- Holds one drive servo upright on a sumo robot's deck and fixes its axle height without adjustment. 40 a year.
- Datum: the deck's top, the middle of its notch, and the plane where the servo's ear seats.
- Servo: case 20 mm wide, its lower corners rounded to 1.2 mm radius, shaft 13.6 mm above the deck. Case from 3.5 to 43.9 mm above the deck, running 26.7 mm outboard of the ear plane.
- Ear: 2.5 mm thick, on the inboard side, with two 4.4 mm holes 10 mm apart, 14.65 mm below the shaft.
- Deck: 2.4 mm thick, notch 20.3 mm wide, its upper edges chamfered 0.8 mm. Holes of 3.4 mm lie 16 mm either side of the middle, 3 mm outboard of the ear plane.
- Room: 23 mm above the deck. The floor is 6.4 mm below the deck's top; keep 1 mm off it.
- Load: 25 N sideways, anywhere up to the top of the case. Stall torque 0.4 N m.

The ear's holes lie about 1 mm below the deck's top, so the bracket has to reach through the notch. I make it a fork with a tongue, milled as one outline from aluminium 6061-T6, 6 mm thick. Shoulders and case seat come from the same set-up, which fixes the shaft's height.

The fork is 20.2 mm wide inside, and its prongs rise 20.5 mm. A knock at the top of the case puts 25 × 39.2 / 14.8 = 66 N near a prong's tip. The weakest place is the prong's root, a neck 3.8 mm thick between the inside corner and the tongue's corner, and there the stress is 66 × 17.8 / 14.4 = 82 MPa. Yield is about 275 MPa. Inside corners of 1.25 mm radius ease it.

The tongue is 20 mm wide and stops 1.5 mm above the floor. Its two M4 threads sit 0.1 mm low against the ear's holes. M3 threads enter the feet from below, 7 mm deep. The shoulders are 40 mm wide overall, so they reach well over both sides of the notch. The corners beside the tongue have a radius of only 0.8 mm, which takes a 1.5 mm cutter. At 1.25 mm they would meet the upper edge of the notch's 0.8 mm chamfer and hold the shoulders 0.04 mm up. At 0.8 mm they stay within the chamfer even when the tongue lies against one side of the notch, so the shoulders lie flat.

The part in CadQuery (millimetres):

```python
"""Servo bracket. The ear's seat is x = 0, the deck z = 0."""

import cadquery as cq

SIDES = (-1, 1)  # left, right
SHEET = 2.4  # polycarbonate of shell and chassis
M3, M4 = 3, 4
LEAD_IN = 0.5
SERVO_W = 20
SERVO_AXIS = 10.1  # from the lower end of the case
EAR_REACH = 14.65
EAR_PITCH = 10
TYRE_D = 40
AXLE_Z = TYRE_D / 2
CHASSIS_Z = 4
DECK_Z = CHASSIS_Z + SHEET
FORK_T, FORK_W, FORK_H, FORK_CHEEK, FORK_TIP, FORK_R = 6, 40, 20.5, 9.5, 3.5, 1.25
FORK_GAP = SERVO_W + 0.2
FORK_FLOOR = AXLE_Z - SERVO_AXIS - DECK_Z
TONGUE_W, TONGUE_DROP, TONGUE_R = 20, 4.9, 2
SHOULDER_R = 0.8  # beside the tongue; no more than the chamfer of the deck's notch, so that the shoulders lie flat
FOOT_HOLE_Y, FOOT_THREAD, FOOT_DRILL = 16, 7, 8.5
EAR_DROP = 0.1  # the screws sit low in the ear's holes
EAR_Z = AXLE_Z - EAR_REACH - EAR_DROP


def row(count, pitch):
    return [(k - (count - 1) / 2) * pitch for k in range(count)]


def fork():
    """The servo bracket's body, from the middle of its seat on the deck."""
    gap, tongue = FORK_GAP / 2, TONGUE_W / 2
    half = [(tongue, -TONGUE_DROP), (tongue, 0), (FORK_W / 2, 0), (FORK_W / 2, FORK_CHEEK), (gap + FORK_TIP, FORK_H),
            (gap + 2 * LEAD_IN, FORK_H), (gap, FORK_H - 2 * LEAD_IN), (gap, FORK_FLOOR)]

    def corners(z):
        return cq.selectors.BoxSelector((0, -gap - 0.1, z - 0.1), (FORK_T, gap + 0.1, z + 0.1))

    return (
        cq.Workplane("YZ")
        .polyline(half + [(-y, z) for y, z in reversed(half)])
        .close()
        .extrude(FORK_T)
        .edges("|X").edges(corners(FORK_FLOOR)).fillet(FORK_R)
        .edges("|X").edges(corners(0)).fillet(SHOULDER_R)
        .edges("|X").edges(corners(-TONGUE_DROP)).fillet(TONGUE_R)
    )


feet = [(FORK_T / 2, s * FOOT_HOLE_Y) for s in SIDES]

result = (
    fork()
    .copyWorkplane(cq.Workplane("YZ"))
    .pushPoints([(y, EAR_Z - DECK_Z) for y in row(2, EAR_PITCH)])
    .circle(M4 / 2)
    .cutBlind(FORK_T)
    .copyWorkplane(cq.Workplane("XY"))
    .pushPoints(feet)
    .circle(M3 / 2)
    .cutBlind(FOOT_THREAD)
    .copyWorkplane(cq.Workplane("XY"))
    .pushPoints(feet)
    .circle(2.5 / 2)
    .cutBlind(FOOT_DRILL)
)
```
